Front panel of a synthesizer mixer module, 1,500 a year, indoors. It carries the controls, and the player reads their settings on it. In mm from its centre, seen from the front:
- Rack place: 30 x 128.5; M3 screws at (-7.5, ±61.25).
- Jack necks, Ø6: x -10, 0, 10; y 49.8, 38.3. Thread 4.5 long, nut 2.5 high.
- Slider levers, 1.2 wide, 4 long: x -10, 0, 10; moving ±10 about y 14.5.
- Lamps, Ø3: (±11, -5.2).
- Switch levers, 2 x 2.5: (±10.6, -12.4), moving ±1 in y.
- Potentiometer bushes, Ø7: (0, -9.5), (7.8, -26.7), (0, -47.3); knobs 13, 8 and 19 across, turning 300°. The last sets the level, with unity gain 20° clockwise from mid-travel.
- Toggle bush, Ø6.35: (-7.8, -26.7); keyway 1.1 wide, 0.45 deep, at the bottom. It must not turn.

Worst load: 50 N inward at (0, -9.5).

The jack's thread less its nut leaves 2 mm, so that is the thickness. In 6061-T6 aluminium it is enough: 50 N between the rack screws gives 1,494 N mm, and the 16.7 mm of metal left beside the holes sees 134 MPa, half of yield.

A flat sheet needs no tooling. One laser set-up cuts it and engraves the scales 0.3 mm deep; tumbling takes off the burrs, and it is anodised black. That leaves the scales black on black, so they get a pale fill when the legends are printed.

Round holes are 0.3 mm over their bushes. The lever slots are 25.5 x 2.3 mm, so a 4 mm lever at full travel stops short of the ends. The rack holes are slots, 5 x 3.2 mm, to let the module shift sideways. A 0.9 mm key stands in the toggle's hole and enters the keyway with 0.1 mm each side.

Each slider has seven ticks a side, the middle one longer and thicker to mark mid-travel. Dots outside the knobs mark the ends of their turn, on the two larger ones also mid-travel, and on the largest unity gain.

The model, in FreeCAD:

```python
"""Panel."""

from math import cos, radians, sin
import FreeCAD as App
import Part
from FreeCAD import Vector

PANEL_W, PANEL_L = 30, 128.5
PANEL_T = 2
RACK_X, RACK_PITCH, RACK_SLOT = 7.5 - PANEL_W / 2, 122.5, (5, 3.2)  # mates with 3U rack rails, M3 screws
BUSH_PLAY = 0.3  # of each round hole over its bush or lamp
LEVER_SLOT = (25.5, 2.3)
WINDOW, WINDOW_R = (3, 5.5), 0.8  # for a slide switch's lever
COLUMNS, JACK_ROWS, SLIDER_Y = (-10, 0, 10), (49.8, 38.3), 14.5
JACKS = [(x, y) for y in JACK_ROWS for x in COLUMNS]  # left in, level CV, left out, right in, pan CV, right out
SLIDERS = [(x, SLIDER_Y) for x in COLUMNS]  # low, middle, high
LEDS = [(s * 11, -5.2) for s in (-1, 1)]
SWITCHES = [(s * 10.6, -12.4) for s in (-1, 1)]  # input level, output level
TOGGLE, CV = [(s * 7.8, -26.7) for s in (-1, 1)]
PAN, LEVEL = (0, -9.5), (0, -47.3)
POTS = [(PAN, 0), (CV, 0), (LEVEL, 90)]  # place, and the turn of the body behind the panel, which no hole here depends on
MARK_DEEP = 0.3
TICKS, TICK_PITCH, TICK_X = 7, 3.25, 2.7
TICK, ZERO_TICK = (1.6, 0.4), (1.9, 0.55)
POT_TURN, UNITY = 300, 20
DIALS = [(PAN, 7.3, 1.2, (0,)), (CV, 5.6, 0.6, ()), (LEVEL, 11.4, 1.5, (0, UNITY))]  # place, radius, dot, dots' angles between the two ends
DOTS = [((x + r * sin(radians(a)), y + r * cos(radians(a))), d) for (x, y), r, d, angles in DIALS for a in (-POT_TURN / 2, *angles, POT_TURN / 2)]
TICK_MARKS = [((x + s * TICK_X, y + k * TICK_PITCH), TICK if k else ZERO_TICK) for x, y in SLIDERS for s in (-1, 1) for k in range(-(TICKS // 2), TICKS // 2 + 1)]
JACK_NECK = 6
POT_BUSH = 7
TOGGLE_BUSH = 6.35
KEY_W, KEY_R = 0.9, 2.85  # the panel's key in the toggle bush's keyway, and its tip from the axis
LED_D = 3
BUSHES = [(JACKS, JACK_NECK), (LEDS, LED_D), ([at for at, _ in POTS], POT_BUSH)]  # what passes the panel's plain round holes


def block(at, size, z=0, height=PANEL_T):
    w, l = size
    return Part.makeBox(w, l, height, Vector(at[0] - w / 2, at[1] - l / 2, z))


def disc(at, d, z=0, height=PANEL_T):
    return Part.makeCylinder(d / 2, height, Vector(at[0], at[1], z))


def slot(at, size, angle=0):
    length, width = size
    r = width / 2
    h = length / 2 - r
    wire = Part.Wire([
        Part.LineSegment(Vector(-h, -r, 0), Vector(h, -r, 0)).toShape(),
        Part.Arc(Vector(h, -r, 0), Vector(h + r, 0, 0), Vector(h, r, 0)).toShape(),
        Part.LineSegment(Vector(h, r, 0), Vector(-h, r, 0)).toShape(),
        Part.Arc(Vector(-h, r, 0), Vector(-h - r, 0, 0), Vector(-h, -r, 0)).toShape(),
    ])
    solid = Part.Face(wire).extrude(Vector(0, 0, PANEL_T))
    solid.Placement = App.Placement(Vector(at[0], at[1], 0), App.Rotation(Vector(0, 0, 1), angle))
    return solid


def window(at):
    solid = block(at, WINDOW)
    uprights = [e for e in solid.Edges if e.BoundBox.ZLength > PANEL_T / 2]
    return solid.makeFillet(WINDOW_R, uprights)


key = block((TOGGLE[0], TOGGLE[1] - KEY_R - KEY_W / 2), (KEY_W, KEY_W))

openings = [slot((RACK_X, s * RACK_PITCH / 2), RACK_SLOT) for s in (-1, 1)]
openings += [slot(at, LEVER_SLOT, 90) for at in SLIDERS]
openings += [window(at) for at in SWITCHES]
for places, d in BUSHES:
    openings += [disc(at, d + BUSH_PLAY) for at in places]
openings.append(disc(TOGGLE, TOGGLE_BUSH + BUSH_PLAY).cut(key))

marks = [block(at, size, PANEL_T - MARK_DEEP, MARK_DEEP) for at, size in TICK_MARKS]
marks += [disc(at, d, PANEL_T - MARK_DEEP, MARK_DEEP) for at, d in DOTS]

panel = block((0, 0), (PANEL_W, PANEL_L)).cut(openings).cut(marks)

result = panel
Part.show(result)
```
